A tracked robot's right track frame has a flat inner wall, and this piece closes its outer side and its top, 60 times a year, in mud and rubble. With the idler's axle as datum, x forward and z up, it holds the outer M12 bolts of three rollers at x = -735, -499 and -263, z = -84; guides a 56 × 50 mm idler block that moves 30 mm back and 10 mm forward; gives access to a grease valve at x = -407, z = 0; carries a welded slider for the track's upper run on top at x = -499; and is welded to a bulkhead at x = -447 that takes 16 kN of track tension, half of it through this piece. It leaves 98 mm clear to the inner wall, whose top is at z = 78, and stays within 75 mm of the track's middle plane, ahead of the sprocket's teeth at x = -891, between the track's runs at z = ±134 and clear of the 268 mm idler wheel.

One 6.35 mm S355 plate, laser cut and bent once, makes both wall and roof and saves a long outer weld. The inside bend radius is 15 mm. The roof, at z = 72, ends 6 mm below the top of the inner wall, which leaves a ledge for the weld.

Half the track tension, 8 kN, puts only 8,000 / (130 × 6.35) = 10 MPa into the wall, so knocks from rubble matter more than that load.

The wall's lower edge is at z = -86, just under the roller bolts, so each hole gets a round lobe of 22 mm radius. The idler block runs in a slot 96 mm long and 50.4 mm high, its full travel plus 0.4 mm of play in height. A 24 mm hole reaches the grease valve.

The roof stops at x = -157. With the idler pushed right back, its rim still passes 10 mm ahead of that edge, while the wall carries on forward to hold the slot.

CAD program (OpenSCAD, mm):

```openscad
// Right beam.

$fn = 96;

T6 = 6.35;
CLEAR_12 = 13.5;
TRACK_IN = 134;
IDLER_X = 357;
AXLE_Z = 272;
ROLLER_X = [-378, -142, 94];
ROLLER_R = 50;
ROLLER_Z = AXLE_Z - TRACK_IN + ROLLER_R;
BEAM_GAP = 98;
BEAM_LOW = 186;
BEAM_TOP = 344;
BEAM_REAR = -505;
BEAM_ROOF_END = 200;
BEAM_NOSE = 420;
BULKHEAD_X = -90;
RECOIL = 30;
TAKE_UP = 10;
IDLER_SLIDE = [56, 50];

wall = -BEAM_GAP / 2 - T6;
eaves = BEAM_TOP - 28;
bend_r = 15;
eps = 0.1;

function arc(centre, r, from, to, steps = 24) =
    [for (i = [0:steps])
        let (a = from + (to - from) * i / steps)
        centre + r * [cos(a), sin(a)]];

// The section of the bent sheet: roof, bend and the top of the outer wall.
module bent_section() {
    centre = [wall + T6 + bend_r, BEAM_TOP - T6 - bend_r];
    polygon(concat(
        [[BEAM_GAP / 2, BEAM_TOP]],
        arc(centre, bend_r + T6, 90, 180),
        [[wall, eaves - eps], [-BEAM_GAP / 2, eaves - eps]],
        arc(centre, bend_r, 180, 90),
        [[BEAM_GAP / 2, BEAM_TOP - T6]]
    ));
}

module wall_outline() {
    hull() {
        translate([BEAM_REAR, BEAM_LOW]) square([1, eaves - BEAM_LOW]);
        translate([BEAM_NOSE - 60, BEAM_LOW + 60]) circle(60);
        translate([BEAM_NOSE - 45, eaves - 45]) circle(45);
    }
}

// Lobes for the roller axles and the slot of the idler's slide.
module wall_section() {
    difference() {
        union() {
            wall_outline();
            for (x = ROLLER_X) translate([x, ROLLER_Z]) circle(22);
        }
        for (x = ROLLER_X) translate([x, ROLLER_Z]) circle(CLEAR_12 / 2);
        translate([IDLER_X + (TAKE_UP - RECOIL) / 2, AXLE_Z])
            offset(r = 6)
                square([IDLER_SLIDE[0] + RECOIL + TAKE_UP - 12, IDLER_SLIDE[1] + 0.4 - 12], center = true);
        translate([BULKHEAD_X + 40, AXLE_Z]) circle(12); // to the tensioner's grease valve
    }
}

// Roof and outer wall of a track beam, about the track's middle plane.
// The origin lies 357 mm behind the idler's axle and 272 mm below it.
module right_beam() {
    union() {
        translate([BEAM_REAR, 0, 0])
            rotate([90, 0, 90])
                linear_extrude(BEAM_ROOF_END - BEAM_REAR) bent_section();
        translate([0, -BEAM_GAP / 2, 0])
            rotate([90, 0, 0])
                linear_extrude(T6) wall_section();
    }
}

right_beam();
```
